Two openings in a robot's elbow need a cover; behind one of them sits a motor drive board that must shed heat. z is measured from the housing's rim, x and y from the joint's axis.

- The rim is an oval: Ø138, drawn out by 26 mm toward −x. It has a 5 mm wall and a gasket 0.85 mm thick when squeezed.
- M4 threads, 10 mm long, lie at (47, ±41) and (−59, ±53), in bosses of 5.5 mm radius.
- The board's top face lies at z 1.2. Plugs and cables need 20 mm above it.
- Its power bridge is centred on (−39.5, 30.5) and gives off 9 W. A soft pad of 20 × 33 × 5 mm, 6 W/m K, lies on it and should be squeezed by about 0.35 mm.
- Card dust must stay out.
- 720 a year, the same cover for both openings.

Heat decides the inside. A boss runs in from the wall and comes down to z 5.85, where it squeezes the pad by 0.35 mm. The pad then passes heat at 4.65 / (6 × 0.66) = 1.2 K/W, so 9 W costs about 11 K. The boss must be one piece with the cover to carry that heat outside, so the cover is milled from 6061 plate in two set-ups. That needs no casting tools, and one program serves all 720.

Elsewhere the room is cut up to a 6 mm roof, which leaves 21.8 mm over the board. The wall is 5 mm like the rim's, with a boss round each screw. The screw heads sink 12 mm, so M4 × 25 screws reach 8 mm into their threads.

Six grooves, 5 mm wide and 3 mm deep, add about a quarter to the top's surface. A 0.8 mm sunk field lies beside them, and the outer edge is rounded by 6 mm.

CAD program (FreeCAD, mm):

```python
"""Medium cap. Here z = 0 lies 76 below the housing's rim, so the boss's face at 5.85 over the rim is at 81.85."""

import math
import FreeCAD as App
import Part
from FreeCAD import Vector

GASKET_GAP = 0.85
PCB_T = 1.6
CARRIER_T = 8
CAP_ANGLES = (41, 122)  # of the rim screws, on the barrel's round and on the swell's
FIELD_DEPTH = 0.8  # of the sunk field beside a cap's ribs

r, swell, seam, top = 69, 26, 76, 105
cap_round, cap_inset, cap_m, cap_screw = 6, 6.5, 4, 25
grooves, groove_w, groove_depth, groove_pitch, groove_x = 6, 5, 3, 10, 34
field_x, field_r, field_corner = -23, 54, 10
wall, cap_floor = 5, 6
seat, pillar, riser = 31, 25, 10

brake_z = seat + CARRIER_T
head_z = brake_z + pillar
board_z = head_z + PCB_T + riser
cap_z = seam + GASKET_GAP
cap_seat = seam + cap_screw - 2 * cap_m  # under the heads of the cap's screws
BRIDGE_X, BRIDGE_Y, GAP_PAD_L, GAP_PAD_W, GAP_PAD_T, GAP_PAD_SQUEEZE = -39.5, 30.5, 20, 33, 5, 0.35
CLEARANCE = 4.5
COUNTERBORE = 7.4

BARREL, SWELL = Vector(0, 0, 0), Vector(-swell, 0, 0)  # centres of the two rounds
room_r = r - wall
screw_r = r - cap_inset
boss_r = cap_m + 1.5
corner = cap_m + 2.5

# Angles between a rim screw and the centre of the fillet beside its boss, seen from the round's centre and from the screw
fillet_r, reach = room_r - corner, boss_r + corner
flare = math.degrees(math.acos((screw_r**2 + fillet_r**2 - reach**2) / (2 * screw_r * fillet_r)))
turn = math.degrees(math.acos((screw_r**2 + reach**2 - fillet_r**2) / (2 * screw_r * reach)))


def polar(r, angle, z=0.0):
    return Vector(r * math.cos(math.radians(angle)), r * math.sin(math.radians(angle)), z)


def arc(centre, radius, start, end):
    """An arc from one angle to the other, clockwise if the end is the smaller."""
    return Part.Arc(*[centre + polar(radius, a) for a in (start, (start + end) / 2, end)]).toShape()


def prism(arcs, z, height):
    """A closed outline of arcs, joined by straight lines where they do not touch, extruded up from z."""
    edges = []
    for this, following in zip(arcs, arcs[1:] + arcs[:1]):
        edges.append(this)
        a, b = this.Vertexes[-1].Point, following.Vertexes[0].Point
        if a.distanceToPoint(b) > 1e-5:
            edges.append(Part.LineSegment(a, b).toShape())
    solid = Part.Face(Part.Wire(edges)).extrude(Vector(0, 0, height))
    solid.translate(Vector(0, 0, z))
    return solid


def screw_boss(centre, angle):
    """The room's wall round the boss of a rim screw, with a fillet on each side."""
    return [
        arc(centre + polar(fillet_r, angle - flare), corner, angle - flare, angle + turn),
        arc(centre + polar(screw_r, angle), boss_r, angle + 180 + turn, angle + 180 - turn),
        arc(centre + polar(fillet_r, angle + flare), corner, angle - turn, angle + flare),
    ]


near, far = CAP_ANGLES
cap_screws = [centre + polar(screw_r, side * a) for centre, a in ((BARREL, near), (SWELL, far)) for side in (1, -1)]

piece = prism([arc(BARREL, r, -90, 90), arc(SWELL, r, 90, 270)], cap_z, top - cap_z)
piece = piece.makeFillet(cap_round, [e for e in piece.Edges if e.CenterOfMass.z > top - 1e-3])

ceiling = top - cap_floor
boss_face = board_z + PCB_T + GAP_PAD_T - GAP_PAD_SQUEEZE

# The wall that both levels of the room share, from the swell's lower screw round to the top of the barrel
shared = [
    *screw_boss(SWELL, -far),
    arc(SWELL, room_r, -far + flare, -90),
    arc(BARREL, room_r, -90, -near - flare),
    *screw_boss(BARREL, -near),
    arc(BARREL, room_r, -near + flare, near - flare),
    *screw_boss(BARREL, near),
    arc(BARREL, room_r, near + flare, 90),
]

# The inside of the cap, with a boss at each rim screw
cap_room = prism(shared + [
    arc(SWELL, room_r, 90, far - flare),
    *screw_boss(SWELL, far),
    arc(SWELL, room_r, far + flare, 360 - far - flare),
], cap_z, boss_face - cap_z)

# The inside of a cap over a large board, round the boss that runs in from its wall and a rim screw to the bridge
left, right = (BRIDGE_X + side * (GAP_PAD_L / 2 + 0.5) for side in (-1, 1))
tip = BRIDGE_Y - GAP_PAD_W / 2 - 0.5
root = cap_screws[2].y - 3 * cap_m
root_angle = 180 - math.degrees(math.asin((root - corner) / fillet_r))
deep_room = prism(shared + [
    arc(Vector(right + corner, room_r - corner, 0), corner, 90, 180),
    arc(Vector(right - 3, tip + 3, 0), 3, 0, -90),
    arc(Vector(left + 3, tip + 3, 0), 3, -90, -180),
    arc(Vector(left - corner, root - corner, 0), corner, 0, 90),
    arc(SWELL + polar(fillet_r, root_angle), corner, 90, root_angle),
    arc(SWELL, room_r, root_angle, 360 - far - flare),
], boss_face, ceiling - boss_face)

piece = piece.cut(cap_room).cut(deep_room).removeSplitter()

for k in range(grooves):
    x = groove_x - k * groove_pitch
    piece = piece.cut(Part.makeBox(groove_w, 2 * r + 2, groove_depth, Vector(x - groove_w / 2, -r - 1, top - groove_depth)))

# The half-round field that is sunk in the cap over the swell
field_angle = math.degrees(math.acos((field_x - field_corner + swell) / (field_r - field_corner)))
cap_field = prism([
    arc(SWELL, field_r, field_angle, 360 - field_angle),
    arc(SWELL + polar(field_r - field_corner, -field_angle), field_corner, -field_angle, 0),
    arc(SWELL + polar(field_r - field_corner, field_angle), field_corner, 0, field_angle),
], top - FIELD_DEPTH, FIELD_DEPTH)
piece = piece.cut(cap_field)

for p in cap_screws:
    piece = piece.cut(Part.makeCylinder(CLEARANCE / 2, top - cap_z + 2, Vector(p.x, p.y, cap_z - 1)))
    piece = piece.cut(Part.makeCylinder(COUNTERBORE / 2, top - cap_seat + 1, Vector(p.x, p.y, cap_seat)))

result = piece.removeSplitter()
Part.show(result)
```
